Sixteen long rubber sleeves grip bottle necks when they are inflated. Close their ends from the inside: 32 plugs per machine, 480 a year.

The bore is 82 mm high. Its flat back is 24 mm wide with 1 mm corners. The sides run straight for the first 17 mm, then taper to a nose of 4 mm radius. The rubber wall is 3 mm thick. A cap goes over the outside for 20 mm from the sleeve's end and squeezes the wall by 0.6 mm all round, so the plug has to stand up to that. One M6 screw, 17 mm from the bore's back and on its centre line, holds the cap and enters the plug by 10.4 mm.

Further in, a metal bar begins 22 mm from the sleeve's end. The air is at 1 bar and must not leak, even along the screw.

The plug is the anvil that the cap squeezes the rubber against, so it must fill the bore exactly and be stiff. PVC plate does that, takes sealant well and doesn't rust in damp air. The outline is cut on a router, which follows the taper and the nose as easily as a straight edge and needs no mould.

It is 20 mm thick, the same as the cap's grip on the sleeve, so the wall is backed wherever it is squeezed. That leaves 2 mm to the bar inside.

The M6 thread is 12 mm deep and blind. With its drill point the hole ends about 3.5 mm short of the inner face, so no air reaches the screw. The load is small: 1 bar on roughly 1,400 mm² pushes the plug out with 140 N.

CAD program (build123d, mm):

```python
"""Bladder plug. Fills the whole bore at a sleeve's end, which is y = 0. z = 0 is the sleeve's outer back, 3 above the bore's back."""

import math
from build123d import *

Y = Vector(0, 1, 0)
CUT = Mode.SUBTRACT
STANDING = (Align.CENTER, Align.CENTER, Align.MIN)
SLEEVE_W = 30
SLEEVE_H = 88
SLEEVE_WALL = 3
SLEEVE_R = 4
SLEEVE_FLANK = 20
SLEEVE_NOSE_R = 7
PLUG_T = 20
END_CAP_SCREW_Z = -20


def rounds(d, points, way, length, mode=Mode.ADD):
    """A cylinder from each point."""
    with Locations(*[Plane(point, z_dir=way) for point in points]):
        Cylinder(d / 2, length, align=STANDING, mode=mode)


def holes(d, points, way, depth):
    rounds(d, points, way, depth, CUT)


PITCH = {4: 0.7, 5: 0.8, 6: 1, 8: 1.25, 10: 1.5, 12: 1.75, 16: 2}
TAP_DRILL = {4: 3.3, 5: 4.2, 6: 5, 8: 6.8, 10: 8.5, 12: 10.2, 16: 14}


def blind_threads(d, points, way, depth):
    """Tapped blind holes, drilled three pitches deeper than the thread."""
    core, drilled = TAP_DRILL[d], depth + 3 * PITCH[d]
    holes(d, points, way, depth)
    holes(core, points, way, drilled)
    with Locations(*[Plane(Vector(point) + way * drilled, z_dir=way) for point in points]):
        Cone(core / 2, 0, 0.3 * core, align=STANDING, mode=CUT)


def wrapped(wheels, grow):
    """The area inside a belt round (x, y, radius) wheels, anticlockwise; a negative radius presses from outside."""
    runs = []
    for (ax, ay, ar), (bx, by, br) in zip(wheels, wheels[1:] + wheels[:1]):
        turn = math.atan2(by - ay, bx - ax) + math.asin((ar - br) / math.hypot(bx - ax, by - ay))
        out = Vector(math.sin(turn), -math.cos(turn))
        runs.append((Vector(ax, ay) + out * (ar + grow), Vector(bx, by) + out * (br + grow)))
    with BuildSketch() as area:
        with BuildLine():
            for (start, end), (following, _) in zip(runs, runs[1:] + runs[:1]):
                Line(start, end)
                TangentArc(end, following, tangent=end - start)
        make_face()
    return area.sketch


def sleeve_section(inset):
    """The deflated bladder across, with its flat back on y = 0. Its narrow nose finds the gap between necks that stand 11 aside."""
    corner, flank = SLEEVE_W / 2 - SLEEVE_R, (0, -SLEEVE_FLANK, SLEEVE_W / 2)
    return wrapped([(corner, -SLEEVE_R, SLEEVE_R), (-corner, -SLEEVE_R, SLEEVE_R), flank, (0, SLEEVE_NOSE_R - SLEEVE_H, SLEEVE_NOSE_R), flank], -inset)


with BuildPart() as plug:
    with BuildSketch(Plane.XZ):
        add(sleeve_section(SLEEVE_WALL))
    extrude(amount=PLUG_T, dir=-Y)
    blind_threads(6, [(0, 0, END_CAP_SCREW_Z)], -Y, 12)

result = plug.part
```
